- Role: guide the slide that carries a hob spindle, and join it to a swivel plate.
- Datum: centre of the rear mounting face; x forward, y along the slide, z across.
- Swivel plate: flat boss 440 mm across, M12 threads at y ±90 and ±170, z ±75.
- Slide, with its gib: 230 mm wide, 122 mm deep, front face at x = 162. It stands from y -270 to 330 and travels ±90 mm. A 40 mm buffer is needed beyond each end, the one at the -y end on a block 55 mm long.
- Two bars, 25 mm thick, hold the slide in from the front, lapping it by 17 mm.
- A plate on the +y end carries the slide's screw at x = 78; thrust 2.7 kN.
- A hose manifold stands on the upper side (+z), x 8 to 140, y 60 to 200, on four M8 screws at x = 39 and 95, y = 90 and 170. Way oil enters from it at x = 25, y = 130.
- Switch leads run along the upper side, held by a tie mount with an M6 stud at x = 67, y = -110. They leave in a conduit at the -y end, x = 140, z = 148.5.
- Cutting force: 4 kN toward the plate.
- Dry chips and dust. Yearly need: 60.

The slide's travel and its buffers set the length: 330 + 90 + 40 = 460 mm each way from the middle, 920 mm in all. At the -y end the buffer's block fills the rest but for 5 mm.

Cutting force presses the slide onto the floor of the channel. That floor is 40 mm thick and lies straight on the swivel plate, so the load passes through without much bending. The cheeks are 67 mm thick, enough for a row of M12 threads every 100 mm for the bars.

GJL-300 damps well and can be scraped, which the ways need. The foam-model casting also gives three pockets that lighten the lower cheek and still leave 25 mm behind the way. All outer faces are milled.

Two grooves in the floor, 6 mm wide and 2 mm deep, spread the oil. One long 6 mm drilling through the floor feeds both. Eight M12 screws, sunk below the floor, hold the head on.

The part in FreeCAD (millimetres):

```python
"""Swivel head.

The origin lies on the hob's axis, so the rear mounting face is at x = -240; the axes run as in the brief.
"""

import FreeCAD as App
import Part
from FreeCAD import Vector

LEFT = Vector(-1, 0, 0)
RIGHT = Vector(1, 0, 0)
REAR = Vector(0, 1, 0)
DOWN = Vector(0, 0, -1)
UP = Vector(0, 0, 1)
CENTRE_DISTANCE = 85
V_RANGE = (-90, 90)


def span(half, middle=0):
    return middle - half, middle + half


def inset(pair, by):
    return pair[0] + by, pair[1] - by


def mid(pair):
    return (pair[0] + pair[1]) / 2


def row(first, last, count):
    return [first + (last - first) * k / (count - 1) for k in range(count)]


def room(xs, ys, zs, r=12):
    """A cored room of a casting, rounded in all corners."""
    core = Part.makeBox(xs[1] - xs[0], ys[1] - ys[0], zs[1] - zs[0], Vector(xs[0], ys[0], zs[0]))
    return core.makeFillet(r, core.Edges)


PITCH = {4: 0.7, 5: 0.8, 6: 1, 8: 1.25, 10: 1.5, 12: 1.75, 16: 2}
CLEARANCE = {4: 4.5, 5: 5.5, 6: 6.6, 8: 9, 10: 11, 12: 13.5, 16: 17.5}
COUNTERBORE = {4: 8, 5: 10, 6: 11, 8: 15, 10: 18, 12: 20, 16: 26}


def seats(xs, ys, zs):
    """Screw seats at every combination of the coordinates."""
    return [Vector(x, y, z) for x in xs for y in ys for z in zs]


def clear(d, grip, way, places, sink):
    """Clearance holes below the seats and counterbores above them."""
    holes = [Part.makeCylinder(CLEARANCE[d] / 2, grip, p - way * grip, way) for p in places]
    return holes + [Part.makeCylinder(COUNTERBORE[d] / 2, sink, p, way) for p in places]


def tap(d, length, grip, way, places):
    """Holes in the tapped piece, which begins at the grip below the seats."""
    depth = length - grip + 3 * PITCH[d]
    return [Part.makeCylinder(d / 2, depth, p - way * (grip + depth), way) for p in places]


TIE_STUD = (6, 1, 9)
STOP_BUFFER = (20, 40, 8)
SLIDE_X = (-475, -365)
PLATE_BOSS = (440, 40)
HEAD_BACK = SLIDE_X[1] + PLATE_BOSS[1] + CENTRE_DISTANCE
HEAD_Y, HEAD_HALF, WAY_FLOOR, WAY_FACE, WAY_HALF = span(460), 182, -200, -78, 115
# screws: d, grip (from under the head to the tapped piece), way, seats, depth of the counterbore
HEAD_SCREWS = (12, 22, RIGHT, seats([HEAD_BACK + 22], (-170, -90, 90, 170), span(75)), 18)
KEEPER_Z = (WAY_HALF + HEAD_HALF) / 2
# tapped: d, length, grip, way, seats
KEEPER_SCREWS = (12, 40, 12, RIGHT, seats([WAY_FACE + 12], row(*inset(HEAD_Y, 60), 9), span(KEEPER_Z)))
SHIFT_Y = (-270, 330)
BUFFER_Z = 88
BUFFER_LUG = SHIFT_Y[0] + V_RANGE[0] - STOP_BUFFER[1]
BUFFER_BLOCK_SCREWS = (8, 35, 23, RIGHT, seats([WAY_FLOOR + 23], [BUFFER_LUG - 38], span(12, BUFFER_Z)))
END_PLATE_SCREWS = (10, 35, 19, REAR, seats((-215, -135), [HEAD_Y[1] + 19], span(KEEPER_Z)))
MANIFOLD_Y = (60, 200)
WAY_OIL = (-215, mid(MANIFOLD_Y))
OIL_GROOVES, OIL_GROOVE = span(95), ((-160, 220), 6, 2)  # in the floor of the ways: their z; from and to, wide, deep
# start, way into the piece, d, depth
HEAD_DRILLINGS = [(Vector(-173, -110, HEAD_HALF), DOWN, TIE_STUD[0], TIE_STUD[2]),
                  (Vector(*WAY_OIL, HEAD_HALF), DOWN, 6, HEAD_HALF + OIL_GROOVES[1] + 5)]
HEAD_DRILLINGS += [(Vector(WAY_FLOOR - OIL_GROOVE[2], WAY_OIL[1], z), LEFT, 4, WAY_FLOOR - OIL_GROOVE[2] - WAY_OIL[0])
                   for z in OIL_GROOVES]
MANIFOLD_SCREWS = (8, 70, 56, UP, seats((-201, -145), inset(MANIFOLD_Y, 30), [HEAD_HALF + 56]))


def cast_swivel_head():
    # section across the ways, with the back edges chamfered by 8
    outline = [
        (HEAD_BACK + 8, -HEAD_HALF), (WAY_FACE, -HEAD_HALF),
        (WAY_FACE, -WAY_HALF), (WAY_FLOOR, -WAY_HALF),
        (WAY_FLOOR, WAY_HALF), (WAY_FACE, WAY_HALF),
        (WAY_FACE, HEAD_HALF), (HEAD_BACK + 8, HEAD_HALF),
        (HEAD_BACK, HEAD_HALF - 8), (HEAD_BACK, -HEAD_HALF + 8),
    ]
    points = [Vector(x, HEAD_Y[0], z) for x, z in outline]
    head = Part.Face(Part.makePolygon(points + points[:1])).extrude(Vector(0, HEAD_Y[1] - HEAD_Y[0], 0))
    for y in (-345, -125, 345):  # cored pockets
        head = head.cut(room((WAY_FLOOR + 5, WAY_FACE - 40), span(70, y), (-HEAD_HALF - 20, -WAY_HALF - 25), 15))
    return head.cut(room((WAY_FACE - 50, WAY_FACE + 20), (HEAD_Y[0] - 20, HEAD_Y[0] + 42), (KEEPER_Z - 12, HEAD_HALF + 20)))  # way for the conduit's leads


def oil_groove(z):
    ys, wide, deep = OIL_GROOVE
    r = wide / 2
    a, b = inset(ys, r)
    p1, p2 = Vector(WAY_FLOOR, a, z - r), Vector(WAY_FLOOR, b, z - r)
    p3, p4 = Vector(WAY_FLOOR, b, z + r), Vector(WAY_FLOOR, a, z + r)
    slot = Part.Wire([
        Part.LineSegment(p1, p2).toShape(),
        Part.Arc(p2, Vector(WAY_FLOOR, ys[1], z), p3).toShape(),
        Part.LineSegment(p3, p4).toShape(),
        Part.Arc(p4, Vector(WAY_FLOOR, ys[0], z), p1).toShape(),
    ])
    return Part.Face(slot).extrude(Vector(-deep, 0, 0))


head = cast_swivel_head()
for z in OIL_GROOVES:
    head = head.cut(oil_groove(z))
for start, way, d, depth in HEAD_DRILLINGS:
    head = head.cut(Part.makeCylinder(d / 2, depth, start, way))
holes = clear(*HEAD_SCREWS)
for screws in (KEEPER_SCREWS, END_PLATE_SCREWS, MANIFOLD_SCREWS, BUFFER_BLOCK_SCREWS):
    holes += tap(*screws)
for hole in holes:
    head = head.cut(hole)

result = head.removeSplitter()
Part.show(result)
```
